Each leg of our camera drone ends in a bare toe of laminate that would fray on concrete. Please design what it stands on. The toe is a straight bar, 9 mm long in the leg's plane and 12 mm thick, with its end corners rounded to 1 mm. Its end must sit 3 mm above the ground, and it stays straight for 12 mm up from there before the leg widens. The craft takes off at 9 kg and may land on one leg at 3 g, which is 265 N. It lands on gravel, concrete and short grass, in dry weather. We need 240 a year, and a worn one should be replaceable on its own.

At 240 a year a mould doesn't pay, so I sinter it in PA12, which is tough and needs no supports for the pocket. The toe drops into a pocket of 9.4 by 12.4 mm, with 0.4 mm of play for a peelable glue, so that a worn foot comes off, and rests on a 3 mm sole.

The pocket is 12 mm deep and uses all of the straight toe. Its walls are 2 mm at the sides and 1.8 mm at the ends. At the ground the foot is 17 mm long, reaching 6 mm past the toe on the outer side, and it slopes back to the toe above 8 mm. With 265 N on the toe's flat end, 7 by 12 mm, the sole sees about 3 MPa.

A 0.5 mm chamfer leads the toe in, and another runs round the sole. Nylon is harder and more slippery than rubber, so this foot resists wear but doesn't cushion a landing.

The part in CadQuery (millimetres):

```python
"""Foot. x runs outward along the arm, with 0 on the motor's axis, and z = 0 is the ground; the leg's toe is glued into the pocket."""

import cadquery as cq

PRINT_PLAY = 0.4
LEAD_IN = 0.5
ARM_T = 12
TOE = (-142, -133)
TOE_TOP = 15
SOLE = 3
FOOT_A, FOOT_W = (-144, -127), 16.4

foot = (
    cq.Workplane("XZ")
    .polyline([(FOOT_A[0], 0), (FOOT_A[1], 0), (FOOT_A[1], 8), (TOE[1] + 2, TOE_TOP), (FOOT_A[0], TOE_TOP)])
    .close()
    .extrude(FOOT_W / 2, both=True)
)
foot = foot.faces(">X").edges(">Z").fillet(2)
foot = foot.faces("<Z").edges().chamfer(LEAD_IN)

pocket = (
    cq.Workplane("XY", origin=(sum(TOE) / 2, 0, SOLE))
    .box(TOE[1] - TOE[0] + PRINT_PLAY, ARM_T + PRINT_PLAY, TOE_TOP, centered=(True, True, False))
)
foot = foot.cut(pocket)
foot = foot.newObject(foot.faces(">Z").val().innerWires()).edges().chamfer(LEAD_IN)

result = foot
```
